A motor's power lead, with a jacket 7.2 mm thick, leaves a plastic hood through a round nose. From the nose's end face inward the bore is 8.8 mm and narrows by 0.6° a side; the nose's end is 10.6 mm outside. A metal ring crimped on the jacket begins 5 mm inside, and liquid epoxy will be poured round it. Something has to fill the gap in front of that ring, so that no epoxy runs out, and keep the lead from bending sharply over the plastic edge. It sits in dusty air on a motor at up to 90 °C. Make it suitable for 30,000 a year.

A dam that also has to give way to a bending cable should be rubber; NBR stands the warmth, and a simple mould with a pin for the bore makes it.

The bore equals the jacket, 7.2 mm, and the plug is 9.2 mm outside. Its 1 mm wall is pressed into the 0.8 mm gap between jacket and nose. That squeeze of a fifth is what holds back the liquid epoxy. The plug is to stop 0.6 short of the crimped ring, so that resin can flow round the ring's front. But rubber keeps its volume: squeezed from a ring section of about 24 mm² to 19.5, the plug grows longer. Moulded 4.4 mm long, it would grow to about 5.4 and press on the ring. So it is moulded 3.6 mm long; pressed in, it reaches about 4.4 deep and leaves the 0.6 free. Its last millimetre narrows to 8.6 mm, under the size of the bore, so it starts easily.

Outside, a collar 1.2 thick and 10.4 mm across rests on the nose's end. It stops the plug at the right depth and puts soft rubber, with a rounded rim, between the bending jacket and the plastic edge. The mould parts at this collar, away from the sealing band, so no flash lies where the epoxy is held.

The part in FreeCAD (millimetres):

```python
"""Grommet. Squeezed by a fifth between the outlet's nose and the jacket; it eases the lead's bend and dams the resin."""

import math
import FreeCAD as App
import Part
from FreeCAD import Vector

NOSE_D = 10.8
NOSE_BORE = 8.8
GROMMET_L, GROMMET_COLLAR, GROMMET_SQUEEZE = 3.6, 1.2, 0.2  # the length as moulded: squeezed, the plug reaches about 4.4 deep
POWER_D = 7.2


def half_section(corners, radius):
    """The face of a round piece, as (radius, z) corners, with an arc of radius from the last corner to the first."""
    points = [Vector(x, 0, z) for x, z in corners]
    start, end = points[-1], points[0]
    middle = Vector(start.x + radius * math.sin(math.pi / 4), 0, end.z - radius * math.cos(math.pi / 4))
    arc = Part.Arc(start, middle, end).toShape()
    return Part.Face(Part.Wire(Part.makePolygon(points).Edges + [arc]))


bore, outside = POWER_D / 2, NOSE_BORE / 2 + GROMMET_SQUEEZE
collar, rounding = NOSE_D / 2 - 0.2, 0.8
profile = half_section([(collar, -GROMMET_COLLAR + rounding), (collar, 0), (outside, 0),
                        (outside - 0.05, GROMMET_L - 1), (outside - 0.3, GROMMET_L), (bore, GROMMET_L),
                        (bore, -GROMMET_COLLAR), (collar - rounding, -GROMMET_COLLAR)], rounding)
grommet = profile.revolve(Vector(0, 0, 0), Vector(0, 0, 1), 360)

result = grommet
Part.show(result)
```
